The quill carries a drill's spindle down into the work. Heights are above the spindle nose, quill up.

- Head: 92 mm honed bore, guiding from 76 to 397; 240 mm stroke, 0.02 play.
- Bearings: 32010 (80 x 20) from 35, 32007 (62 x 18) from 344; seal 62 x 8 from 88; cap M84 x 1.5 from 24 to 35.
- Pinion: 15 teeth, module 2.5, shift +0.5, axis 59.5 behind the spindle's, at 167.
- Guide pin: 8 mm, front, at 142, tip 42.8 from the axis.
- Stop plunger: 24 mm round, front, centred at 442. It meets a 14 x 14 mm elastic pad; steel must take over after 2 mm.
- Plunger withdrawn, the quill rises 6 more. A gear (tip radius 51, centred 12 left, 68 behind) starts at 438; the ceiling is at 456.
- A 12 mm drift crosses sideways between 98 and 137.
- A nipple greases the nose bearing.
- 12 kN upward; coolant; 300 a year.

Most of this piece is round, so I turn a tube of 42CrMo4, 424 mm long, and grind it to 91.98 mm. The nose bearing's cup sits against a shoulder that takes the 12 kN; the tail cup sits against one facing the other way.

The rack is cut straight into the back, on a flat 42 mm from the axis. A separate rack would need screws through the wall. Its 37 spaces cover the whole stroke. The wall under them is 9.4 mm along most of the length, and 4.9 mm at the thinnest, above the tail bearing. The rack is nitrided, because at full thrust its contact stress is close to what such a surface bears.

In front, a keyway 3.5 mm deep runs on the guide pin up to the top. There it meets a rounded notch. The pad's pocket takes away the middle of the notch's floor, so the plunger lands on the two steel edges beside the pad. These lie 7 mm off centre, where a notch 2 mm deeper than the pad's face would take over only after 2.2 mm, 0.2 too late. So I cut it 1.8 mm deeper than that face, with its lowest point at 428.2, and steel takes over after 2 mm. The top is cut away at the back from 430 upward, so the quill still clears the gear by 2 mm after its extra rise, and by about 1 mm at the cut's rounded corner.

The part in FreeCAD (millimetres):

```python
"""Quill."""

import FreeCAD as App
import Part
from FreeCAD import Vector
from math import pi, radians, tan

FRONT = Vector(0, -1, 0)
UP = Vector(0, 0, 1)


def housing_for(bearing):
    """N7 for the cups of the taper rollers; H7 for the ball bearings, which are pressed on their shafts only and slide in their housings."""
    return BEARINGS[bearing][1] + (-RING_FIT if bearing in TAPER_ROLLERS else RING_PLAY)


RUN = 0.05
BACKLASH = 0.1
RING_FIT = 0.02
RING_PLAY = 0.012
BEARINGS = {"6002": (15, 32, 9), "6004": (20, 42, 12), "6005": (25, 47, 12), "6006": (30, 55, 13), "6008": (40, 68, 15), "6009": (45, 75, 16),
            "6202": (15, 35, 11), "6205": (25, 52, 15), "7202": (15, 35, 11), "3203": (17, 40, 17.5), "32007": (35, 62, 18), "32010": (50, 80, 20)}
TAPER_ROLLERS = ("32007", "32010")
RACK_M = 2.5
HEAD_Z = 1325
NOSE_Z = 1253
QUILL_D = 92
QUILL_LOW = 24
QUILL_TOP = 448
QUILL_PLAY, QUILL_HOME, RACK_FLAT = 0.02, 430, 42  # in the honed bore; the level on the quill that the stop plunger meets; the flat on which the rack's teeth have their full width
GEAR_RELIEF = (31, 15, 6)
DRIFT_SLOT = (39, 12.2)
NOSE_BEARING_Z = 35
TAIL_BEARING_Z = 344
QUILL_BORE = 54
QUILL_MOUTH = (63, TAIL_BEARING_Z + 20)
NOSE_THREAD = (84, QUILL_LOW, NOSE_BEARING_Z)
DRIFT_AT = Vector(0, 0, 117.5)
QUILL_NIPPLE = Vector(0, QUILL_D / 2, 76)
STOP_PAD = (14, 14, 4)
CRADLE_W, PAD_PROUD = 26, 1.8  # the pad stands in a steel cradle, whose edges, 7 off centre, take the plunger when the pad has given way by 2
GUIDE_PIN = (8, 14)
GUIDE_FLOOR = QUILL_D / 2 - 3.5
GUIDE_LOW = 128
GUIDE_WAY = Vector(0, -GUIDE_FLOOR, QUILL_HOME)
QUILL_SEAL, QUILL_SEAL_Z = (48, 62, 8), 88  # keeps what comes in at the drift slot out of the nose bearing
CROSS_Z = 95
QUILL_GAPS = [HEAD_Z + CROSS_Z - NOSE_Z + k * pi * RACK_M for k in range(-4, 33)]
RACK_START = QUILL_GAPS[0] - pi * RACK_M / 2


def block(x0, x1, y0, y1, z0, z1):
    return Part.makeBox(x1 - x0, y1 - y0, z1 - z0, Vector(x0, y0, z0))


def bore(d, z0, z1):
    return Part.makeCylinder(d / 2, z1 - z0, Vector(0, 0, z0))


def slot(length, width, centre, through):
    """A round-ended slot that stands along z, extruded from its centre by the vector through."""
    r = width / 2
    side = through.cross(UP).normalize() * r
    tip = UP * r
    low = centre - UP * (length / 2 - r)
    high = centre + UP * (length / 2 - r)
    edges = [
        Part.LineSegment(low + side, high + side).toShape(),
        Part.Arc(high + side, high + tip, high - side).toShape(),
        Part.LineSegment(high - side, low - side).toShape(),
        Part.Arc(low - side, low - tip, low + side).toShape(),
    ]
    return Part.Face(Part.Wire(edges)).extrude(through)


def rack_gap(m, z):
    """One tooth space of a rack: u from the pitch line toward the tips, v along the rack."""
    half, slope = (pi * m / 2 + BACKLASH) / 2, tan(radians(20))
    corners = [(u * m, side * (half + u * m * slope)) for u, side in ((-1.25, -1), (1.2, -1), (1.2, 1), (-1.25, 1))]
    points = [Vector(-QUILL_D / 2, RACK_FLAT - m + u, z + v) for u, v in corners]
    return Part.Face(Part.makePolygon(points + points[:1])).extrude(Vector(QUILL_D, 0, 0))


def stop_pad():
    width, height, corner = STOP_PAD
    low = QUILL_HOME - height
    pad = block(-width / 2, width / 2, -GUIDE_FLOOR - 5, 0, low, QUILL_HOME + CRADLE_W)
    return pad.makeFillet(corner, [e for e in pad.Edges if e.BoundBox.YLength > 1 and e.CenterOfMass.z < low + 1])


def gear_relief():
    side, depth, corner = GEAR_RELIEF
    relief = block(-QUILL_D / 2 - corner, side, depth, QUILL_D, QUILL_HOME, QUILL_TOP + corner + 1)
    return relief.makeFillet(corner, [e for e in relief.Edges if e.BoundBox.YLength > 1])


quill = bore(QUILL_D - QUILL_PLAY, QUILL_LOW, QUILL_TOP)
quill = quill.makeChamfer(1, [e for e in quill.Edges if len(e.Vertexes) == 1])

tools = [
    bore(QUILL_BORE, QUILL_LOW, QUILL_TOP),
    bore(*NOSE_THREAD),
    bore(housing_for("32010"), NOSE_BEARING_Z, NOSE_BEARING_Z + BEARINGS["32010"][2]),
    bore(70, NOSE_BEARING_Z, NOSE_BEARING_Z + 28),
    bore(QUILL_SEAL[1], NOSE_BEARING_Z, QUILL_SEAL_Z + QUILL_SEAL[2]),
    bore(housing_for("32007"), TAIL_BEARING_Z, QUILL_TOP),
    bore(*QUILL_MOUTH, QUILL_TOP),
    block(-QUILL_D / 2, QUILL_D / 2, RACK_FLAT, QUILL_D, RACK_START, QUILL_TOP),
    *[rack_gap(RACK_M, z) for z in QUILL_GAPS],
    gear_relief(),
    slot(DRIFT_SLOT[0], 14, DRIFT_AT - Vector(QUILL_D, 0, 0), Vector(2 * QUILL_D, 0, 0)),
    Part.makeCylinder(3, QUILL_D / 2, QUILL_NIPPLE, FRONT),
    slot(2 * (QUILL_HOME - GUIDE_LOW), GUIDE_PIN[0] + RUN, GUIDE_WAY, FRONT * 5),
    slot(2 * CRADLE_W, CRADLE_W, Vector(0, 0, QUILL_HOME + CRADLE_W - PAD_PROUD), FRONT * (GUIDE_FLOOR + 5)),
    stop_pad(),
]
for tool in tools:
    quill = quill.cut(tool)

result = quill.removeSplitter()
Part.show(result)
```
